One wheel for all four corners of a tracked pool robot, 80,000 a year. Depths are from the machine's centre plane.

It turns at 22 rpm on a fixed acetal bush, 28 mm at depth 145.7 and 27.6 at 169.4, between a flange at 145.7 and a disc at 170.

The track's belt lies at radius 75. Its teeth are 2.5 high, 6 wide at the root and 3.6 at the tip, 35 to a turn, and end at depth 172.6; the wheel must keep the track from running outward.

At the front, two 17-tooth acetal gears, module 2, depth 148 to 156, run inside it, 43 mm off its axis.

A trim cover snaps on outside at depth 175.5. Its four hooks reach in to 159.6 at radius 68.7, with 0.7 mm barbs outward, and a 4.8 mm key turns it. With the cover off, a screwdriver must reach hull screws 38 mm from the axis.

Peak torque is 6 N m; wheel load on land 60 N. Wet, silty, no grease.

Gear, track sprocket and bearing in one piece, running wet: that points to moulded acetal. The bush and the small gears are acetal too, and acetal wears faster on itself than on most other materials. At 6 N m the driving gear pushes with 6 / (0.06 x cos 20°) = 106 N and the track pulls with 6 / 0.075 = 80 N. Even if both added fully to the wheel load of 60 N, the bearing pressure would be low, 246 / (28 x 23.7) = 0.37 MPa, but the wear in silt has still to be tried.

The rim has 35 teeth, with roots at radius 72.3 by the flange and 72.0 at the inner edge, 0.2 to 0.5 mm clear of the track's tooth tips. A flange from depth 173 closes the tooth gaps on the outside, so the track can't walk off.

Inside is a ring gear of 60 teeth, 8 mm wide. At 6 N m its teeth carry 6 / 0.06 = 100 N. A 3.4 mm web at depth 157 and eight ribs tie rim, gear and hub together; the hub's wall is 2.5 to 3 mm, and the rim's 2.1 to 2.5 between the teeth. At the teeth the rim is about 5 mm thick: there it cools last, and may sink or hold voids. The bore leaves 0.2 mm round the bush, and the hub is 23.7 mm long, which keeps the wheel from tilting.

Four catches take the cover's hooks. Openings through the web let the core form them without slides. A notch takes the key, and a slot in the edge lets a blade prise the cover off. Four 16 mm windows at radius 40 pass the screwdriver.

The part in build123d (millimetres):

```python
"""Wheel. One wheel serves all four corners. It turns about z, and z is the depth from the machine's centre plane."""

import math
from build123d import *

DRAFT = 0.75  # degrees, on hidden walls
BELT_INNER_R = 75
WHEEL_TEETH = 35
TOOTH_ANGLE = 360 / WHEEL_TEETH
WHEEL_X = 146
WEB_X = 157
FLANGE_X = 173
COVER_X = 175.5
RIM_R, RIM_INNER_R = 72.3, 69.8
HOOKS = 4
HOOK_R = 68.7
HOOK_X = 163
STUB_END = 170
BUSH_D = 28
ACCESS_R, ACCESS_D, PRY_SLOT = 40, 16, (8, 1.5)
MODULE = 2
RING_TEETH = 60
GEAR_WIDTH = 8
X, Y, Z = Vector(1, 0, 0), Vector(0, 1, 0), Vector(0, 0, 1)
CUT = Mode.SUBTRACT


def tan(degrees):
    return math.tan(math.radians(degrees))


def polar(r, degrees):
    return r * math.cos(math.radians(degrees)), r * math.sin(math.radians(degrees))


def outline(points, plane=Plane.XY):
    """A closed outline on a plane. A third number blends that corner over this length."""
    spots = [plane.from_local_coords((p[0], p[1], 0)) for p in points]
    ends = []
    for k, (p, spot) in enumerate(zip(points, spots)):
        blend = p[2] if len(p) > 2 else 0
        ends.append([spot + (n - spot).normalized() * min(blend, 0.45 * (n - spot).length) for n in (spots[k - 1], spots[(k + 1) % len(spots)])])
    edges = []
    for k, (a, b) in enumerate(ends):
        if (a - b).length > 1e-6:
            edges.append(Edge.make_bezier(a, spots[k], b))
        edges.append(Edge.make_line(b, ends[(k + 1) % len(ends)][0]))
    return Wire(edges)


def rounded(plane, length, width, r):
    """A rectangle with round corners, centred on a plane."""
    a, b = length / 2 - r, width / 2 - r
    if r <= 0:
        return outline([(length / 2, width / 2), (-length / 2, width / 2), (-length / 2, -width / 2), (length / 2, -width / 2)], plane)
    arcs = [[plane.from_local_coords((s * a + polar(r, 90 * k + t)[0], u * b + polar(r, 90 * k + t)[1], 0)) for t in (0, 45, 90)]
            for k, (s, u) in enumerate(((1, 1), (-1, 1), (-1, -1), (1, -1)))]
    return Wire([e for k, arc in enumerate(arcs) for e in (Edge.make_three_point_arc(*arc), Edge.make_line(arc[2], arcs[(k + 1) % 4][0]))])


def facing(at, way=Z):
    """A plane through a point; its x is the part's x, or y where it faces along x."""
    return Plane(at, x_dir=Y if abs(Vector(way).X) > 0.9 else X, z_dir=way)


def pad(at, way, length, width, depth, r=0, draft=DRAFT):
    """A drafted block or pocket that narrows from its root along way."""
    plane, lean = facing(at, way), depth * tan(draft)
    return Solid.make_loft([rounded(plane, length, width, r), rounded(plane.offset(depth), length - 2 * lean, width - 2 * lean, r and max(r - lean, 0.2))], True)


def boss(at, way, d, depth, draft=DRAFT):
    """A drafted round boss or pocket that narrows from its root along way."""
    if not draft:
        return Solid.make_cylinder(d / 2, depth, facing(at, way))
    return Solid.make_cone(d / 2, d / 2 - depth * tan(draft), depth, facing(at, way))


def bore(at, way, d, depth):
    return boss(at, way, d, depth, 0)


def block(x0, x1, y0, y1, z0, z1):
    return Solid.make_box(abs(x1 - x0), abs(y1 - y0), abs(z1 - z0), Plane((min(x0, x1), min(y0, y1), min(z0, z1))))


def spun(points, angle=360):
    """A half section (r, z), revolved about z; a part of a turn lies evenly about +x."""
    return Solid.revolve(Face(outline(points, Plane.XZ)), angle, Axis.Z).rotate(Axis.Z, -angle / 2 if angle < 360 else 0)


def around(shape, count, start=0):
    return [shape.rotate(Axis.Z, start + k * 360 / count) for k in range(count)]


def gear_outline(teeth, tip, root, backlash):
    """Involute teeth of 20 degrees; one tooth lies on +x."""
    pitch = MODULE * teeth / 2
    base = pitch * math.cos(math.radians(20))
    involute = lambda r: math.degrees(math.sqrt(r * r - base * base) / base - math.acos(base / r))
    half = lambda r: math.degrees((math.pi * MODULE / 2 - backlash) / 2 / pitch) + involute(pitch) - involute(max(r, base))
    foot, step, edges = max(root, base), 360 / teeth, []
    radii = (foot, (foot + tip) / 2, tip)
    for k in range(teeth):
        up, down = ([polar(r, k * step + s * half(r)) for r in radii] for s in (-1, 1))
        start, end, following = (polar(root, k * step + a) for a in (-half(root), half(root), step - half(root)))
        edges += [Edge.make_three_point_arc(*up), Edge.make_line(up[2], down[2]), Edge.make_three_point_arc(*down[::-1]), Edge.make_line(end, following)]
        if root < base:
            edges += [Edge.make_line(start, up[0]), Edge.make_line(down[0], end)]
    return Face(Wire.combine(edges)[0])


def hook_window():
    return spun([(HOOK_R - 2.6, WEB_X - 1), (RIM_INNER_R - 0.1, WEB_X - 1), (RIM_INNER_R - 0.1, HOOK_X + 0.1), (HOOK_R - 2.6, HOOK_X + 0.1)], 11)


web_top, hub, ring = WEB_X + 3.4, BUSH_D / 2 + 0.2, MODULE * RING_TEETH / 2
def toothed(z, less):
    corners = ((RIM_R, -3.1), (BELT_INNER_R, -2), (BELT_INNER_R, 2), (RIM_R, 3.1))
    return outline([polar(r - less, k * TOOTH_ANGLE + a - math.copysign(less * 0.5, a)) for k in range(WHEEL_TEETH) for r, a in corners], Plane.XY.offset(z))
with BuildPart() as wheel:
    add(Solid.make_loft([toothed(WHEEL_X, 0.3), toothed(FLANGE_X, 0)], True))
    add(bore((0, 0, FLANGE_X), Z, 2 * BELT_INNER_R - 0.5, COVER_X - FLANGE_X))
    add(spun([(hub + 2.6, WHEEL_X), (RIM_INNER_R + 0.05, WHEEL_X), (RIM_INNER_R - 0.1, WEB_X), (hub + 2.9, WEB_X)]), mode=CUT)
    add(spun([(hub + 2.6, web_top), (RIM_INNER_R - 0.1, web_top), (RIM_INNER_R + 0.1, COVER_X), (0, COVER_X), (0, STUB_END - 0.3), (hub + 2.3, STUB_END - 0.3)]), mode=CUT)
    add(spun([(0, WHEEL_X), (hub + 0.6, WHEEL_X), (hub, WHEEL_X + 0.8), (hub - 0.22, STUB_END), (0, STUB_END)]), mode=CUT)
    with BuildSketch(Plane.XY.offset(WEB_X)):
        Circle(ring + 5)
        add(gear_outline(RING_TEETH, ring + 1.25 * MODULE, ring - 0.8 * MODULE, -0.15), mode=CUT)
    extrude(amount=-GEAR_WIDTH)
    add(around(pad((43.3, 0, web_top - 0.5), Z, 54.6, 2.2, 9), 8, 22.5))
    add(around(spun([(HOOK_R + 0.15, HOOK_X + 0.1), (RIM_INNER_R + 0.5, HOOK_X + 0.1), (RIM_INNER_R + 0.5, HOOK_X + 3.4), (HOOK_R + 0.15, HOOK_X + 0.9)], 9), HOOKS))
    add(around(hook_window(), HOOKS), mode=CUT)
    add(block(RIM_INNER_R - 1, BELT_INNER_R + 1, -2.6, 2.6, FLANGE_X + 0.5, COVER_X), mode=CUT)
    # a slot for a blade under the cover's rim, and windows through which a driver reaches the shell's screws with the tracks on
    add(block(-PRY_SLOT[0] / 2, PRY_SLOT[0] / 2, -RIM_INNER_R + 1, -BELT_INNER_R - 1, COVER_X - PRY_SLOT[1], COVER_X), mode=CUT)
    add(around(bore((ACCESS_R, 0, WEB_X - 1), Z, ACCESS_D, 5), 4, 45), mode=CUT)

result = wheel.part
```
